Please design the tube in which an air cylinder's piston runs, 100,000 strokes a year. The air is at 5.5 bar, and at 10 bar at worst.

Two aluminium end blocks clamp the tube between flat shoulders 67 mm apart. From each shoulder a spigot, 126.9 mm in diameter and 6.5 mm long, reaches into the tube. Its O-ring groove starts 1.2 mm from the shoulder and has a 123 mm bottom; the ring in it measures 128 mm across before it is squeezed.

The piston is 126.5 mm in diameter. Its sliding seal is an O-ring of 5.3 mm cord on a 118 mm groove bottom, beside a PTFE wear strip. Outside, four tie rods of 12.7 mm run parallel to the axis at 73.6 mm from it. The whole cylinder warms to about 120 °C when the machine is baked. 60 a year.

The spigots and the piston set the bore at 127 mm. That squeezes the spigots' 2.5 mm cords by 20% and the piston's 5.3 mm cord by 15%, which still lets it slide.

The tie rods leave room for a tube of 134.5 mm. At 133.4 mm it clears them by 0.6 mm and has a 3.2 mm wall. At 10 bar that wall carries 1.0 × 63.5 / 3.2 = 20 MPa, little for 6061-T6.

Aluminium also matches the blocks. Over a 100 K bake a carbon-steel tube would grow about 0.15 mm less than they do, more than the 0.1 mm of play round the spigots.

It is turned from tube with square ends, then honed and hard anodised, because the seal and the wear strip rub on the bore at every stroke. Honing alone is not enough for 100,000 strokes a year: bare 6061 is soft, and it would score and wear the seal. The bore's hard anodising is 0.05 mm thick; half of it grows inward on each side, so the bore is honed to 127.05 mm first, and H8 is held on the finished layer. A light polish then takes off the roughness that anodising leaves. The model's 127 mm is the finished bore. A 1 mm chamfer opens each end to 129 mm, wider than the spigots' rings, so they enter without being cut. It ends before the rings' grooves begin.

The part in FreeCAD (millimetres):

```python
"""Barrel."""

import FreeCAD as App
import Part
from FreeCAD import Vector

LEAD_IN = 1
BARREL_D, BARREL_L = 133.4, 67
BORE = 127  # finished, over 0.05 of hard anodising; honed to 127.05 before it


barrel = Part.makeCylinder(BARREL_D / 2, BARREL_L).cut(Part.makeCylinder(BORE / 2, BARREL_L))
rims = [e for e in barrel.Edges if isinstance(e.Curve, Part.Circle) and abs(2 * e.Curve.Radius - BORE) < 0.001]
barrel = barrel.makeChamfer(LEAD_IN, rims)

result = barrel
Part.show(result)
```
